Requirements for the plug that closes the back of a garlic press handle and anchors its hanging eye:

- Fits a round tube, 20 mm outside and 18.4 mm bore, cut square, and is welded to it all round.
- Holds two parallel legs of 3 mm wire, 5 mm each side of the tube's axis. They are welded from the inner side before the plug goes into the tube. The legs reach 4.5 mm in from the plug's outer face.
- Carries the hanging press, about 350 g.
- Keeps water out of the tube in a dishwasher.
- Has a smooth rim, since the palm may rest on it.

The yearly need is 100,000.

The load is only 3.5 N, so sealing and welding access decide the shape. I make it a shallow cup in stainless steel 304, cold headed from wire and extruded backward.

The shoulder is 1 mm thick and 19.5 mm across, with its outer edge rounded to 0.9 mm. The tube butts against it for the seam. An 18.3 mm spigot, 3 mm long, centres the plug in the bore.

The cup is 15.8 mm wide and 2.5 mm deep, which leaves a floor of 1.5 mm. Two 3.1 mm holes are drilled through that floor, 10 mm apart. The legs stand 3 mm proud of it inside, where the weld can run round them; the cup's wall is still 1.35 mm from each hole's edge.

CAD program (FreeCAD, mm):

```python
"""Rear cap."""

import FreeCAD as App
import Part
from FreeCAD import Vector

PLAY = 0.1
TUBE_D = 20
CAP_D = 19.5
CAP_R = 0.9
REAR_CAP_T = 1
TUBE_WALL = 0.8
REAR_SPIGOT_L = 3
SPIGOT_BORE = 15.8
BORE_L = 2.5
LEAD_IN = 0.5
SPIGOT_D = TUBE_D - 2 * TUBE_WALL - PLAY
WIRE_D = 3
LEG_Y = 5


def rounded_cylinder(d, z, length, fillet_z, fillet_r):
    """An upright cylinder from z, with its rim at fillet_z rounded."""
    body = Part.makeCylinder(d / 2, length, Vector(0, 0, z))
    rim = [e for e in body.Edges if abs(e.CenterOfMass.z - fillet_z) < 1e-4]
    return body.makeFillet(fillet_r, rim)


def plug(thickness, spigot_l):
    """A cap with its face on z = 0 and its spigot upward."""
    top = thickness + spigot_l
    floor = thickness + spigot_l - BORE_L
    bore = rounded_cylinder(SPIGOT_BORE, floor, BORE_L, floor, CAP_R)
    flange = rounded_cylinder(CAP_D, 0, thickness, 0, CAP_R)
    spigot = rounded_cylinder(SPIGOT_D, thickness, spigot_l, top, LEAD_IN)
    return flange.fuse(spigot).cut(bore)


cap = plug(REAR_CAP_T, REAR_SPIGOT_L)
for y in (LEG_Y, -LEG_Y):
    hole = Part.makeCylinder(
        (WIRE_D + PLAY) / 2, REAR_CAP_T + REAR_SPIGOT_L + 1, Vector(0, y, -1)
    )
    cap = cap.cut(hole)

result = cap.removeSplitter()
Part.show(result)
```
